Two round push buttons on a robot vacuum cleaner's glossy black bezel each pass a fingertip's 2 N to a rubber key mat, which works a switch and pushes the button back. Measured up from the mat's top, the cover below the bezel has an 11 mm hole, with a 16.6 mm counterbore whose floor is at 1.9 mm. The bezel's underside is at 3.7 mm and its top at 6.2 mm, with a 13.5 mm hole. Travel is 0.8 mm. A careless 30 N push must not reach the switch, and the finger should find the button without looking. The yearly need is 600,000.

The hard push decides the shape: a flange has to stop the button before the switch does. It is 16 mm across and 1 mm thick, and lies between 2.7 and 3.7 mm. The bezel holds it in from above, and the counterbore's floor stops it after 0.8 mm.

The cap is 13 mm across, 0.25 mm clear all round, and stands 0.8 mm proud, so it ends flush when pressed. A hollow 0.4 mm deep in its top guides the finger.

Underneath, a stem about 3.5 mm thick reaches the mat, and the space round it is cored out. That leaves walls of 1.2 to 1.6 mm, which keeps sink marks off the visible face. A solid stem would put 3.6 mm of plastic behind a 1.2 mm face, and leave a sink mark in the middle of the gloss. So the stem has a bore from below, 5.4 mm deep, which narrows from 2.3 to 2.2 mm to leave the mould: its wall is 0.55 to 0.7 mm, under 60% of the face's thickness. The ring at its foot, 4.9 mm² in area, passes the finger's 2 N to the mat at 0.4 N/mm², which the rubber bears. Black PC matches the bezel's gloss straight from the mould, which parts at the flange.

The part in CadQuery (millimetres):

```python
"""Small button."""

import cadquery as cq

SMALL_D = 13
BUTTON_TOP = 80.3
BUTTON_DISH = 0.4
COVER_TOP = 77
MAT_TOP = 73.3


def turn(profile):
    """The profile (r, z) revolved about the Z axis."""
    return cq.Workplane("XZ").polyline(profile).close().revolve(360, (0, 0), (0, 1))


d = SMALL_D
dish = BUTTON_DISH

r, top, flange = d / 2, BUTTON_TOP - MAT_TOP, COVER_TOP - MAT_TOP
part = turn([(0, 0), (1.7, 0), (1.8, top - 1.6), (r - 1.5, top - 1.6), (r - 1.4, flange - 1), (r + 1.5, flange - 1), (r + 1.5, flange), (r, flange), (r - 0.05, top), (0, top)])
part = part.faces(">Z").edges("%CIRCLE").fillet(0.6)
part = part.cut(turn([(0, 0), (1.15, 0), (1.1, top - 1.6), (0, top - 1.6)]))  # the stem's bore, against a sink mark in the face
if dish:
    part = part.cut(turn([(0, top), (r - 1.4, top), (r - 2.4, top - dish), (0, top - dish)]))

result = part
```
